Four of these lock a gripper to a robot. Each slides radially in a fixed bush; a piston outside pushes it inward under the lip of a spigot. 4,800 a year. Radii are from the changer's axis.
- Bush: hardened, 7.00 mm bore, from radius 24.7 to 30.5. Outside it the hole is 9 mm wide.
- Spigot lip: radius 24, lower edge 3.2 mm above the plunger's axis, with a 40° bevel under it.
- Clamped, the tip stands at radius 22.6.
- Piston: a hardened 15° cone when locking; when released, a clear bore of radius 35.8, which from 1.9 mm above the plunger's axis narrows at 45° to radius 34.2. The lip must then pass. On the piston's way to lock, this 45° ramp drives the plunger in first.
- Push from the piston: up to 1,300 N each.
- It must not fall into the bore when no tool is there, and nothing keeps it from turning.
- Greased, one million strokes.

As the plunger may turn, both working ends are cones about its own axis: 40° at the nose for the bevel, 15° off square at the heel for the piston. Each then bears along a line at any angle. The cones bulge by 0.03 and 0.015 mm, which keeps the load off the ends of those lines.

Contact this hard calls for 440C, turned, hardened and form-ground all over. The stem is 6.96 mm, for 0.04 mm of play in the bush.

Length is set by the released state. Between the lip at radius 24 and the clear bore at 35.8 lie 11.8 mm, so the plunger is 11.5 mm long and has 0.3 mm to spare. Clamped, it reaches 1.4 mm under the lip.

A 7.6 mm collar, 2.2 mm long, sits at the heel. It passes the 9 mm hole but not the bush, so the plunger cannot drop into the bore. Its outer edge is a 45° cone, which clears the piston's ramp when released and rides on it as the piston locks. Small blends round the tip and the heel.

The part in FreeCAD (millimetres):

```python
"""Plunger, drawn along its own axis: z = 0 at the tip, and z runs to the heel, away from the changer's axis.

LIP_Z and PLUNGER_Z are heights above the face where the changer's halves meet.
"""

import FreeCAD as App
import Part
from FreeCAD import Vector
from math import cos, radians, sqrt, tan

PLAY = 0.04
LIP_R = 24
LIP_Z = 13.2
BEVEL = 40
PLUNGER_Z = 10
NOSE_D = 7
NOSE_DOME = 10
NOSE_BLEND = 0.5
NOSE_CROWN, HEEL_CROWN = 0.03, 0.015  # the cones bulge so much, to keep the load off the ends of these lines
PLUNGER_L, COLLAR_D, COLLAR_L = 11.5, 7.6, 2.2
HEEL_FLAT_R, HEEL_WEDGE_R, HEEL_BLEND = 0.6, 2.4, 1.5
RESERVE = 0.6  # spare travel: 0.25 for the give under the locking force, the rest for tolerances and wear
PLUNGER_R = 22
CLAMPED_R = PLUNGER_R + RESERVE
WEDGE = 15


def plunger_profile():
    """From the tip: the nose's cone, stem, collar, and the heel's cones for ramp and wedge."""
    r, bevel, collar_r = (NOSE_D - PLAY) / 2, tan(radians(BEVEL)), COLLAR_D / 2
    tip_r = LIP_Z - PLUNGER_Z - bevel * (LIP_R - CLAMPED_R) - NOSE_CROWN / cos(radians(BEVEL))
    wedge_z = PLUNGER_L - (HEEL_WEDGE_R - HEEL_FLAT_R) * tan(radians(WEDGE))
    return [(0, 0), (tip_r, 0), (r, (r - tip_r) / bevel), (r, PLUNGER_L - COLLAR_L), (collar_r, PLUNGER_L - COLLAR_L),
            (collar_r, wedge_z - collar_r + HEEL_WEDGE_R), (HEEL_WEDGE_R, wedge_z), (HEEL_FLAT_R, PLUNGER_L), (0, PLUNGER_L)]


def left(v):
    """Unit vector to the left of v, with x to the right and z up."""
    return Vector(-v.z, 0, v.x).normalize()


def crown(start, end, sagitta):
    """Centre and radius of the arc that bulges to the right of the line from start to end."""
    chord = end - start
    radius = chord.Length ** 2 / (8 * sagitta) + sagitta / 2
    return (start + end) * 0.5 + left(chord) * (radius - sagitta), radius


def meet(point, direction, centre, radius):
    """Where the line through point, followed along direction, leaves the circle."""
    along = Vector(direction).normalize()
    offset = point - centre
    b = offset.dot(along)
    return point + along * (sqrt(b * b - offset.dot(offset) + radius ** 2) - b)


def touch(centre, radius, blend):
    """Where a blend with its centre at blend touches the circle around it."""
    return centre + (blend - centre).normalize() * radius


def arc(centre, start, end):
    """The short arc from start to end."""
    middle = centre + (start + end - centre * 2).normalize() * (start - centre).Length
    return Part.Arc(start, middle, end).toShape()


def plunger_section():
    origin, tip, shoulder, stem, collar, rim, wedge, flat, top = [Vector(x, 0, z) for x, z in plunger_profile()]
    dome = Vector(0, 0, NOSE_DOME)
    nose, nose_r = crown(tip, shoulder, NOSE_CROWN)
    heel, heel_r = crown(wedge, flat, HEEL_CROWN)

    # centres of the nose's blends: dome to cone, cone to stem
    inner_r = nose_r - NOSE_BLEND
    across = dome - nose
    share = (across.Length ** 2 + inner_r ** 2 - (NOSE_DOME - NOSE_BLEND) ** 2) / (2 * across.Length ** 2)
    tip_blend = meet(nose + across * share, left(nose - dome), nose, inner_r)
    stem_side = Vector(NOSE_BLEND, 0, 0)
    stem_blend = meet(shoulder - stem_side, Vector(0, 0, -1), nose, inner_r)

    # centres of the heel's blends: ramp to wedge, wedge to flat
    ramp_side = left(wedge - rim) * -HEEL_BLEND
    ramp_blend = meet(rim - ramp_side, wedge - rim, heel, heel_r - HEEL_BLEND)
    flat_side = Vector(0, 0, HEEL_BLEND)
    flat_blend = meet(flat - flat_side, Vector(1, 0, 0), heel, heel_r - HEEL_BLEND)

    dome_end = touch(dome, NOSE_DOME, tip_blend)
    nose_start, nose_end = touch(nose, nose_r, tip_blend), touch(nose, nose_r, stem_blend)
    heel_start, heel_end = touch(heel, heel_r, ramp_blend), touch(heel, heel_r, flat_blend)
    stem_start, ramp_end, flat_start = stem_blend + stem_side, ramp_blend + ramp_side, flat_blend + flat_side

    edges = [
        arc(dome, origin, dome_end),
        arc(tip_blend, dome_end, nose_start),
        arc(nose, nose_start, nose_end),
        arc(stem_blend, nose_end, stem_start),
        *Part.makePolygon([stem_start, stem, collar, rim, ramp_end]).Edges,
        arc(ramp_blend, ramp_end, heel_start),
        arc(heel, heel_start, heel_end),
        arc(flat_blend, heel_end, flat_start),
        *Part.makePolygon([flat_start, top, origin]).Edges,
    ]
    return Part.Face(Part.Wire(edges))


plunger = plunger_section().revolve(Vector(0, 0, 0), Vector(0, 0, 1), 360)

result = plunger
Part.show(result)
```
